Needed: the driving gear for a small turning sensor head, one per craft, 60,000 a year. It sits on a micro servo and meshes with an acetal gear of 20 teeth, module 0.5, 20° pressure angle, at 10.05 mm centre distance. The head must turn as far as the servo does, 60° either way.

Take z = 0 at the mating gear's underside; that gear is 2.6 mm wide. The servo's output is a spline 3.94 mm across, drawn as a flat 1.52 mm from its axis; it reaches from z = −1.2 to 2.2, and has an M1.6 thread in its end. The servo's case ends at z = −1.4. A ledge at z = 2.8 covers the teeth beyond 4.1 mm from the axis; nearer in, there is room up to z = 5.8. The pinion is fitted to the servo first, and comes up with it through a window in the craft's shell, 10.8 mm wide, whose end lies 5.5 mm from the servo's axis.

Peak torque is 0.05 N·m. No grease will be renewed.

Equal travel means a ratio of 1:1, so the pinion also has 20 teeth of module 0.5, on a 10 mm pitch circle. They are 2.6 mm wide, the full width of the mating gear, and stay 0.2 mm under the ledge.

At peak torque a tooth carries 0.05 / 0.005 = 10 N. Its root stress is about 10 / (2.6 × 0.5 × 0.32) = 24 MPa, which moulded PA6 bears for a short stall. Nylon on acetal also runs better dry than either on itself.

The output reaches almost through the teeth, so the bore continues 1.1 mm below them in a 6.2 mm hub for a longer grip. Above, a 4.6 mm boss closes the bore with a 1 mm web, which the servo's screw clamps. The boss is narrow enough to rise past the ledge. A 0.3 mm chamfer leads the bore onto the output, on which it is a light press of 0.04 mm.

The bore's flat only stands for the spline, as it does on the servo's output, because the number and form of the spline's teeth aren't given. A pinion moulded with the flat would not go onto the servo. The mould's core is therefore not cut to the model here: it is ordered with the servo's own spline, measured on the servo, and with the same press.

Over its tips the pinion measures 11 mm, so it does not pass the 10.8 mm window on its way up. The shell's designer is asked to widen the window to 11.4 mm, and to move its end to 5.7 mm from the servo's axis. That leaves 0.2 mm between the tips and the window's sides and end.

The part in CadQuery (millimetres):

```python
"""Turret pinion."""

import math
import cadquery as cq

CLEAR = {2: 2.2, 1.7: 1.9, 1.6: 1.8, 1.4: 1.6}
MODULE, TEETH, GEAR_Z, GEAR_W = 0.5, 20, 71, 2.6
SPLINE_D = 3.9  # the bore; its flat stands for the servo's own spline, which the mould's core must carry
SPLINE_TOP = 73.2
PINION_WEB = 1


def polar(r, angle):
    return r * math.cos(math.radians(angle)), r * math.sin(math.radians(angle))


def d_section(d, flat, z0, z1):
    y = math.sqrt((d / 2) ** 2 - flat**2)
    return (
        cq.Workplane("XY", origin=(0, 0, z0))
        .moveTo(flat, -y)
        .lineTo(flat, y)
        .threePointArc((-d / 2, 0), (flat, -y))
        .close()
        .extrude(z1 - z0)
    )


def gear_outline(phase):
    """Involute teeth of 20 degrees, thinned for backlash."""
    pitch = MODULE * TEETH / 2
    base, root, tip = pitch * math.cos(math.radians(20)), pitch - 1.25 * MODULE, pitch + MODULE

    def involute(r):
        a = math.acos(min(base / r, 1))
        return math.degrees(math.tan(a) - a)

    def half(r):
        return 90 / TEETH - math.degrees(0.02 / pitch) + involute(pitch) - involute(r)

    outline = cq.Workplane("XY").moveTo(*polar(root, phase - half(base)))
    for k in range(TEETH):
        mid = phase + k * 360 / TEETH
        outline = (
            outline.lineTo(*polar(base, mid - half(base)))
            .threePointArc(polar(pitch, mid - half(pitch)), polar(tip, mid - half(tip)))
            .threePointArc(polar(tip, mid), polar(tip, mid + half(tip)))
            .threePointArc(polar(pitch, mid + half(pitch)), polar(base, mid + half(base)))
            .lineTo(*polar(root, mid + half(base)))
            .threePointArc(polar(root, mid + 180 / TEETH), polar(root, mid + 360 / TEETH - half(base)))
        )
    return outline.close()


web = SPLINE_TOP - GEAR_Z
pinion = (
    gear_outline(180 / TEETH)
    .extrude(GEAR_W)
    .union(cq.Workplane("XY").circle(6.2 / 2).extrude(-1.1))
    .union(cq.Workplane("XY", origin=(0, 0, GEAR_W)).circle(4.6 / 2).extrude(web + PINION_WEB - GEAR_W))
    .cut(d_section(SPLINE_D, 1.5, -1.1, web))
    .cut(cq.Workplane("XY").circle(CLEAR[1.6] / 2).extrude(web + PINION_WEB))
)
bore_mouth = pinion.faces("<Z").val().innerWires()[0].Edges()

result = pinion.newObject(bore_mouth).chamfer(0.3)
```
